The user of a mask aligner focuses its microscope with a vertical screw behind the body. The screw ends below the top of the microscope's roof, and the hand works above it.

Heights count from the shoulder at the foot of the screw's end stub.

- Stub: 5.96 mm in diameter, 15 mm long, plain.
- Roof: 8 mm plate with an 18 mm hole round the screw's axis. It moves with the focus, its underside between 11.5 and 31.5 mm, its top between 19.5 and 39.5 mm.
- An illuminator over the roof comes down to 70.5 mm at its lowest.
- A camera port on the roof has its side 24 mm in front of the axis.
- Torque: up to 0.2 N m, with no more than 10 N at the fingertips.
- It must come off with a hand tool, so that the roof can be lifted.
- 30 a year.

The grip has to sit above the roof while the stub ends below its top, so the knob is a disc on a long hub. It is turned from aluminium 6061-T6 in one piece and anodised black.

The hub is 16 mm in diameter, 1 mm clear all round in the roof's 18 mm hole. It is 52 mm long, which puts the grip between 52 and 66 mm. That leaves 12.5 mm over the roof at its highest for the fingers, and 4.5 mm under the illuminator at its lowest.

The grip is 40 mm in diameter: 0.2/0.02 = 10 N at the rim, the limit. Its radius of 20 mm stays 4 mm off the camera port. Eighteen shallow flutes give hold.

The 6 mm bore is 17 mm deep, so the hub rests on the screw's shoulder before the stub reaches the bore's end. An M4 set screw 8 mm up fixes the knob. There it stays below the roof at every focus setting, and can be reached with a key.

CAD program (CadQuery, mm):

```python
"""Focus knob, drawn upside down: z = 0 is the hub's end on the screw's shoulder, and the brief's heights run toward -z."""

import cadquery as cq

FOCUS_KNOB_D = 40
FOCUS_KNOB_L = 66
FOCUS_HUB_D = 16
FOCUS_HUB_L = 52
FOCUS_SET_Z = -8
FOCUS_STUB = 15


def flutes(d, count, width, z):
    return (
        cq.Workplane("XY", origin=(0, 0, z[0]))
        .polarArray((d + width / 2) / 2, 0, 360, count)
        .circle(width / 2)
        .extrude(z[1] - z[0])
    )


knob = (
    cq.Workplane("XY", origin=(0, 0, -FOCUS_KNOB_L))
    .circle(FOCUS_KNOB_D / 2)
    .extrude(FOCUS_KNOB_L - FOCUS_HUB_L)
    .edges("%CIRCLE")
    .chamfer(1)
    .cut(flutes(FOCUS_KNOB_D, 18, 4, (-FOCUS_KNOB_L, -FOCUS_HUB_L)))
)

hub = cq.Workplane("XY").circle(FOCUS_HUB_D / 2).extrude(-FOCUS_HUB_L)
bore = cq.Workplane("XY").circle(6 / 2).extrude(-(FOCUS_STUB + 2))
set_screw = (
    cq.Workplane("YZ", origin=(0, 0, FOCUS_SET_Z))
    .circle(4 / 2)
    .extrude(FOCUS_HUB_D / 2)
)

result = knob.union(hub).cut(bore).cut(set_screw)
```
